An electric strut lifts a robot's camera mast by pushing up on its inner tube, a 40 mm square with 5 mm walls; the part wanted joins the two. With the tube's face and the strut's upper end as datums, the strut runs parallel to the tube, its axis 28 mm from the face, and ends in a 20 mm round with a 4.5 mm cross hole 7 mm below the end; a lifting rope with a 4 mm eye comes up beside it, 13 mm from the face, and pulls down with 80 N. The strut pushes with up to 450 N, a collar on the tube begins 67 mm above the strut's end, and 40 pieces a year are needed for outdoor use.

The strut pushes 28 mm away from the tube, so the piece must carry a moment of 450 × 0.028 = 12.6 N m as well as the push. A solid block does that simply: 36 mm wide, 42 mm deep and 32 mm high, milled from 6061.

The strut's end stands in a blind 20.1 mm bore, 14 mm deep. Its push goes straight into the bore's floor, and an M4 cross screw only keeps the end in place.

Two M5 screws, 18 mm apart, hold the block to the tube and thread into its 5 mm wall. The moment presses the block's top edge against the tube and pulls at the screws, 9 mm lower: about 700 N each. Their heads lie 12 mm deep in counterbores, so that 35 mm screws reach.

The rope's eye is held by an M4 screw in the side, 12.8 mm from the tube. The block ends 18 mm above the strut's end, well below the collar.

The part in OpenSCAD (millimetres):

```openscad
// Strut head. z is the height above the floor, and the strut's upper end lies at 1229; x and y run from the tube's axis, and the face that the block is screwed to lies at y = -20.

$fn = 96;
eps = 0.01;

// M4 and M5 threads
M4 = 4;
M4_PITCH = 0.7;
M4_CLEAR = 4.5;
M5_CLEAR = 5.5;
M5_BORE = 10.5;

INNER_STAGE_SIZE = 40;
ROPE_Y = -32.8;
STRUT_Y = -48;
STRUT_D = 20;
STRUT_Z = 1229;

HEAD_X = 18;
HEAD_Y = [STRUT_Y - 14, -INNER_STAGE_SIZE / 2];
HEAD_Z = [STRUT_Z - 14, 1247];
CORNER = 2;

ROPE_EYE_WIDTH = 3;
ROPE_SCREW_LENGTH = 10;
STRUT_HEAD_GRIP = 30;
STRUT_HEAD_SINK = 12;
STRUT_HEAD_SEAT_Y = -50;
STRUT_PIN_GRIP = 28;
STRUT_PIN_WALL = 8;

module rect(xs, ys, corner) {
    translate([xs[0], ys[0]])
        offset(r = corner) offset(delta = -corner)
            square([xs[1] - xs[0], ys[1] - ys[0]]);
}

// A hole down from top, where z = 0 is the screw head's seat
module drill(d, top, depth) {
    translate([0, 0, top - depth]) cylinder(d = d, h = depth);
}

// Clearance holes, counterbored from sink above the seat
module strut_head_screws() {
    for (x = [-9, 9])
        translate([x, STRUT_HEAD_SEAT_Y, 1238]) rotate([90, 0, 0]) {
            drill(M5_CLEAR, eps, STRUT_HEAD_GRIP + 0.3 + eps);
            drill(M5_BORE, STRUT_HEAD_SINK + eps, STRUT_HEAD_SINK + eps);
        }
}

// A blind thread with the tap drill's run-out
module rope_screw() {
    depth = ceil(ROPE_SCREW_LENGTH - ROPE_EYE_WIDTH + 1.5 * M4_PITCH);
    translate([HEAD_X + ROPE_EYE_WIDTH, ROPE_Y, STRUT_Z - 5]) rotate([0, 90, 0]) {
        drill(M4, 0.1 - ROPE_EYE_WIDTH, depth + 0.1);
        drill(M4 - M4_PITCH, -ROPE_EYE_WIDTH, depth + 2 * M4_PITCH);
    }
}

// A clearance hole across the strut, and a thread through the far wall
module strut_pin() {
    translate([HEAD_X, STRUT_Y, STRUT_Z - 7]) rotate([0, 90, 0]) {
        drill(M4_CLEAR, eps, STRUT_PIN_GRIP + 0.3 + eps);
        drill(M4, 0.1 - STRUT_PIN_GRIP, STRUT_PIN_WALL + 0.1 + eps);
    }
}

difference() {
    translate([0, 0, HEAD_Z[0]])
        linear_extrude(HEAD_Z[1] - HEAD_Z[0])
            rect([-HEAD_X, HEAD_X], HEAD_Y, CORNER);
    translate([0, STRUT_Y, HEAD_Z[0] - eps])
        cylinder(d = STRUT_D + 0.1, h = STRUT_Z - HEAD_Z[0] + eps);
    strut_head_screws();
    rope_screw();
    strut_pin();
}
```
